This part closes a belt case at the rear of a robot's upper arm and carries three servo motors.

- Datum: the central shaft's axis and the case's rear joint face; x to the side, y up, z rearward, in mm.
- Motors at (0, 54), (−56, −28), (56, −28), flange face at z = 22. Spigot 50 × 3 mm; four M5 on a 70 mm circle, at 45°. Each weighs 2.8 kg, is 165 mm long, and must shift 0.8 mm either way to tension its belt.
- The shaft's end bearing, 8 × 16 × 5 mm, at z = 12 to 17.
- A pulley on that shaft: 82 mm rim to z = 4, 24 mm hub to z = 11.
- Joint: six M6 on a 93 mm radius at 65, 125, 180, 245, 295 and 350°; 6 mm dowels at 150 and 310°.
- A cable bracket: two M5 at (±10, −80).
- The case outline follows circles of radius 105 at the centre and 54 at (74.6, 36.4).
- 1,200 a year.

Three motors hang 165 mm out from one face, and the other face must be hollow for pulley and belt. That suits a lidded casting. A356 in sand needs only a pattern at this volume, and both faces are milled.

The motor wall is 9 mm thick, which gives the M5 screws full thread in aluminium. The two motor screws nearest the rim get bosses. Each motor opening is 52 mm for a 50 mm spigot, so the motor has 1 mm to slide each way and its screws, not the spigot, fix the belt tension.

The bearing seat stands in a central boss between the three openings, bored from the joint side, where the dowel holes are also reamed. Shaft and case therefore line up from one set-up. The six M6 heads sit in counterbores 7 mm deep, below the motor face. The outline stays 1.5 mm inside the case's edge, which hides casting mismatch.

The part in CadQuery (millimetres):

```python
"""Motor carrier. Z is 85 more here than in the brief: the joint face lies at z = 85, the motor face at z = 107."""

from math import acos, atan2, cos, degrees, dist, hypot, radians, sin, sqrt, tan
import cadquery as cq

lead_in = 0.5


def snug(d):
    """The bore for a ball bearing, K7 to M7."""
    return round(d - 0.0015 * sqrt(d), 2)


def polar(r, angle, about=(0, 0)):
    return about[0] + r * cos(radians(angle)), about[1] + r * sin(radians(angle))


def bolt_circle(d, count, start=0, about=(0, 0)):
    return [polar(d / 2, start + 360 * k / count, about) for k in range(count)]


def grown(circles, by):
    return [(x, y, r + by) for x, y, r in circles]


gear_module = 1
tube_gear_teeth, tube_pinion_teeth = 154, 12
roll_pinion = polar(gear_module * (tube_gear_teeth + tube_pinion_teeth) / 2, 26)
carrier_joint = 85
carrier_face = 107
case_outline = [(0, 0, 105), (*roll_pinion, 54)]
case_bolts = [polar(93, a) for a in (65, 125, 180, 245, 295, 350)]
case_dowels = [polar(93, 150), polar(93, 310)]
wrist_motors = [(0, 54), (-56, -28), (56, -28)]  # axes 4, 5 and 6; each slides 0.8 either way on its screws to tension its belt
wrist_motor_screws = [p for at in wrist_motors for p in bolt_circle(70, 4, 45, at)]
tray_screws = [(-10, -80), (10, -80)]


def tangents(circles):
    """The straight stretches of an outline, each from one circle to the next."""
    lines = []
    for a, b in zip(circles, circles[1:] + circles[:1]):
        normal = degrees(atan2(b[1] - a[1], b[0] - a[0]) - acos((a[2] - b[2]) / dist(a[:2], b[:2])))
        lines.append((polar(a[2], normal, a), polar(b[2], normal, b)))
    return lines


def outline(circles, z):
    """A band laid round the circles."""
    plane = cq.Workplane("XY", origin=(0, 0, z))
    if len(circles) == 1:
        x, y, r = circles[0]
        return plane.center(x, y).circle(r)
    lines = tangents(circles)
    band = plane.moveTo(*lines[0][0])
    for (_, end), (following, _) in zip(lines, lines[1:] + lines[:1]):
        band = band.lineTo(*end).tangentArcPoint(following, relative=False)
    return band.close()


def boss(circles, z0, z1, draft=2):
    """A cast boss that has its outline at z0 and narrows toward z1."""
    return outline(circles, z0).extrude(z1 - z0, taper=draft)


def spun(line):
    """The solid between an (r, z) line and the axis."""
    points = [(0, line[0][1]), *line, (0, line[-1][1])]
    return cq.Workplane("XZ").polyline(points).close().revolve(360, (0, 0, 0), (0, 1, 0))


def drilled(d, depth, pilot_d, pilot_depth):
    """A tapped or reamed hole down from z = 0, with its deeper drilled hole."""
    tip = -pilot_depth - pilot_d / 2 / tan(radians(140 / 2))
    points = [(0, 0), (d / 2, 0), (d / 2, -depth), (pilot_d / 2, -depth), (pilot_d / 2, -pilot_depth), (0, tip)]
    return cq.Workplane("XZ").polyline(points).close().revolve(360, (0, 0, 0), (0, 1, 0))


def belt_room(z0, z1):
    """The space round the three belts"""
    room = boss(grown(case_outline, -7), z0, z1, draft=3).faces(">Z").edges().fillet(3)
    for x, y in case_bolts + case_dowels:
        room = room.cut(boss([(x, y, 9), (1.3 * x, 1.3 * y, 9)], z1 + (z1 - z0) / 10, z0 + (z0 - z1) / 10))
    return room


def motor_carrier_room():
    room = belt_room(carrier_joint - 4, 98).cut(boss([(0, 0, 13)], 99, 97))
    for at in wrist_motor_screws:
        if hypot(*at) > 90:
            room = room.cut(boss([(*at, 6)], 99, 90))
    return room


carrier = boss(grown(case_outline, -1.5), carrier_joint, carrier_face, draft=3).cut(motor_carrier_room())

# motor recesses and case bolts
carrier = (
    carrier.faces(">Z").workplane(origin=(0, 0, carrier_face))
    .pushPoints(wrist_motors).circle(52 / 2).cutBlind(-10)
    .pushPoints(case_bolts).cboreHole(6.6, 11, 7)
)

# bearing seat, with a lead-in, and the clearance behind it
seat = snug(16) / 2
carrier = carrier.cut(spun([(seat + lead_in, 97), (seat, 97 + lead_in), (seat, 102), (13 / 2, 102), (13 / 2, 103)]))

# M5 threads
thread = drilled(5, 11, 4.2, 12.4)
for x, y in wrist_motor_screws + tray_screws:
    carrier = carrier.cut(thread.translate((x, y, carrier_face)))

# reamed dowel holes, from the joint face
dowel_hole = drilled(6, 9, 5.85, 10).rotate((0, 0, 0), (1, 0, 0), 180)
for x, y in case_dowels:
    carrier = carrier.cut(dowel_hole.translate((x, y, carrier_joint)))

result = carrier
```
